A loose bundle of wires, 6.2 mm thick, leaves a robot joint through a hole in an aluminium plate. It twists by up to half a turn each way, all day, and must not rub on metal.

Zero is the plate's motor side, positive away from the motor. The hole is 12 mm up to 1.9 mm and then 13 mm up to the far face at 3 mm. A wire bracket is screwed flat on that far face and partly covers the hole's edge, so nothing may stand above 3 mm.

On the motor side a hub turns, its end at -1.8 mm. A loose plastic sleeve, 16.9 mm outside and 15.9 mm inside, ends level with it, and your part must keep it from creeping out. The parts round about leave a space of 24 mm diameter there.

Fitting should need no tools or glue. Three per arm makes 1,800 a year.

The wires need a smooth, slippery edge and the part has to snap in, so I choose PE-UHMW, which is as slippery as acetal and about a quarter as stiff. The grommet is small and round, and at 1,800 a year it can be turned from rod without paying for a mould.

The bore is 10.5 mm, wide enough for the 6.2 mm bundle to move, with chamfers at both mouths. The neck is 11.96 mm and 2 mm long, to suit the 1.9 mm edge of the hole. Past it a bead of 12.2 mm springs out into the 13 mm part. The bead is squeezed by 0.2 mm, under 2 %, as it goes through, and a chamfer 0.2 mm deep and 0.7 mm long leads it in. It ends at 3 mm, flush with the plate, so the bracket lies flat.

About 40 N pushes it home, and it catches by 0.1 mm all round. The bead is a closed ring, so a higher one can't be fitted by hand: in acetal, squeezing a 12.6 mm bead by 0.6 mm over a 45° chamfer would take 500 N or more, some five times what a thumb gives. Even the 12.2 mm bead would take about 150 N in acetal.

On the motor side a collar of 21 mm, 1 mm thick, stops the grommet from pulling through. It overlaps the loose sleeve and so keeps it in, yet stays 0.8 mm clear of the turning hub.

CAD program (OpenSCAD, mm):

```openscad
// Arm grommet.

$fn = 96;

SLIP = 0.04;
LEAD = 0.5;  // lead-in chamfer
EDGE = 0.3;  // the same on thin walls
CARRIER = 3;
LINER_FLANGE = 1;
LINER_WALL = 0.75;
GROMMET_NECK = 2;
GROMMET_BEAD = 0.1;  // its height; low enough for a thumb to push it in, in PE-UHMW
BEAD_LEAD = [0.2, 0.7];  // depth and length of the bead's lead-in

tube = 20;  // cable tube at its ends
eye = 12;  // the grommet's seat in the carrier

module grommet() {
    bore = eye / 2 - LINER_WALL;
    flange = (tube + 1) / 2;
    neck = (eye - SLIP) / 2;
    bead = eye / 2 + GROMMET_BEAD;

    rotate_extrude()
        polygon([
            [bore, -LINER_FLANGE + LEAD],
            [bore + LEAD, -LINER_FLANGE],
            [flange - EDGE, -LINER_FLANGE],
            [flange, -LINER_FLANGE + EDGE],
            [flange, 0],
            [neck, 0],
            [neck, GROMMET_NECK],
            [bead, GROMMET_NECK],
            [bead, CARRIER - BEAD_LEAD[1]],
            [bead - BEAD_LEAD[0], CARRIER],
            [bore + EDGE, CARRIER],
            [bore, CARRIER - EDGE]
        ]);
}

grommet();
```
